- Identifies a server rail and carries its fitting instructions.
- It goes on the flat outer face of a zinc-plated steel sleeve, whose flat part is 36 mm high.
- Along the sleeve, from its front end, the face is free between 39.5 and 322.5 mm. Openings lie beyond both limits. Between them the face has only four ticks, 4 x 0.8 mm and 0.2 mm deep, that place the label. Their middles are 13 mm from the face's mid-height: a pair at 47.5 mm, one at 298 mm and, across from that one, a tick at 295.5 mm that slants at 45 degrees.
- Printed area needed: at least 200 x 25 mm.
- The person applying it must see at once which way round it goes.
- It must stay on through handling in a dry equipment room, with edges that don't lift.
- 400,000 a year.

Polyester film with its own adhesive stays flat on plated steel and survives handling better than paper. At 0.15 mm it adds almost nothing to the rail's thickness.

The label is 247.5 x 28 mm. That covers the printed area needed and leaves 4 mm above and below on the 36 mm face. Lengthways it leaves over 35 mm in total. Centred between the ticks, it has 1.1 mm to them at each end and lies 9.5 mm from the front opening and 26 mm from the rear one, so it can be placed by hand without touching an opening.

One corner is cut off at 45 degrees by 4.5 mm, which makes the outline asymmetric and shows which way round it goes: the cut corner belongs at the slanting tick. The other three corners are rounded by 1 mm, as sharp ones lift first. A steel-rule die cuts the outline from the web.

CAD program (FreeCAD, mm):

```python
"""Label. x = 0 is its front edge, 49 mm behind the sleeve's front end; y = 0 is the face's mid-height; z = 0 is the adhesive side."""

import FreeCAD as App
import Part
from FreeCAD import Vector

LABEL_L = 247.5
LABEL_W = 28
LABEL_T = 0.15
LABEL_CUT = 4.5

LABEL_OUTLINE = [(0, -LABEL_W / 2), (LABEL_L, -LABEL_W / 2), (LABEL_L, LABEL_W / 2 - LABEL_CUT),
                 (LABEL_L - LABEL_CUT, LABEL_W / 2), (0, LABEL_W / 2)]

points = [Vector(x, y, 0) for x, y in LABEL_OUTLINE]
outline = Part.makePolygon(points + points[:1])
label = Part.Face(outline).extrude(Vector(0, 0, LABEL_T))

corners = [e for e in label.Edges if abs(e.tangentAt(e.FirstParameter).z) > 0.99]
label = label.makeFillet(1, corners)

result = label
Part.show(result)
```
